A scrubbing roller throws dirty water forward. We need a flap across the front of its steel hood that keeps the water in, yet lets grit pass under to be swept up.

It lies flat on the hood's front face, between two side walls 434 mm apart. Five M4 screws sit on one level line at x = 0, ±100 and ±200 from the middle. A clamping strip in front covers 7 mm above and 7 mm below that line. With new bristles the screw line runs 24 mm above the floor; as they bend and wear it sinks to 14 mm. The flap may touch the floor then, but must neither scratch it nor lift the brush. Grit of 4 mm should pass freely at first, and larger pieces should be able to push through.

Detergent, wet floors, speeds up to 1 m/s. 300 pieces a year.

Since the screw line sinks by 10 mm, a rigid edge would either stand too high when the brush is new or hit the floor when it is worn. I use 3 mm EPDM sheet, which bends and stands up to detergent, and laser-cut it flat; no mould is needed.

The flap is 433 mm wide, half a millimetre clear of each wall. It reaches 19 mm below the screws. That leaves 5 mm over the floor with new bristles, and makes it bend by 5 mm with worn ones.

Ten slits, 3 mm wide and 10 mm deep at a pitch of 40, divide the lower edge into eleven fingers. A large piece of grit lifts one or two of them instead of the whole flap. The slits end 2 mm below the clamping strip, so the strip holds unbroken rubber. The five screw holes are 4.5 mm.

CAD program (FreeCAD, mm):

```python
"""Front flap. Slit into fingers, which let larger grit in.

The floor is z = 0, and the hood is drawn lifted by 30 from its place with new bristles: the screw line lies at z = 54, not 24. The front is toward -y.
"""

import FreeCAD as App
import Part
from FreeCAD import Vector

CLEAR = {3: 3.4, 4: 4.5, 5: 5.5, 6: 6.6, 8: 9, 10: 11}  # ISO 273 medium
DECK_LIFT = 30
DECK_X = 217
HOOD_Y = -188
SKIRT_T, SKIRT_LOW, SKIRT_TOP, SKIRT_SCREW_Z = 3, DECK_LIFT + 1, 61, 54  # the rubber edges close on the floor as the bristles bend
SKIRT_SCREW_X = [100 * k for k in range(-2, 3)]
FLAP_GAP = 4


def slit(x, z, length, width):
    """A slit through the flap, from below z up to a round end at z + length."""
    r = width / 2
    a = Vector(x - r, HOOD_Y, z - 1)
    b = Vector(x - r, HOOD_Y, z + length - r)
    top = Vector(x, HOOD_Y, z + length)
    c = Vector(x + r, HOOD_Y, z + length - r)
    d = Vector(x + r, HOOD_Y, z - 1)
    wire = Part.Wire([
        Part.LineSegment(a, b).toShape(),
        Part.Arc(b, top, c).toShape(),
        Part.LineSegment(c, d).toShape(),
        Part.LineSegment(d, a).toShape(),
    ])
    return Part.Face(wire).extrude(Vector(0, -SKIRT_T, 0))


def hole(d, x, z):
    return Part.makeCylinder(d / 2, SKIRT_T, Vector(x, HOOD_Y, z), Vector(0, -1, 0))


FLAP_SCREWS = [(x, SKIRT_SCREW_Z) for x in SKIRT_SCREW_X]

low = SKIRT_LOW + FLAP_GAP
flap = Part.makeBox(2 * DECK_X - 1, SKIRT_T, SKIRT_TOP - low, Vector(0.5 - DECK_X, HOOD_Y - SKIRT_T, low))
slits = [slit(40 * k - 180, low, 10, 3) for k in range(10)]
holes = [hole(CLEAR[4], x, z) for x, z in FLAP_SCREWS]

result = flap.cut(slits + holes)
Part.show(result)
```
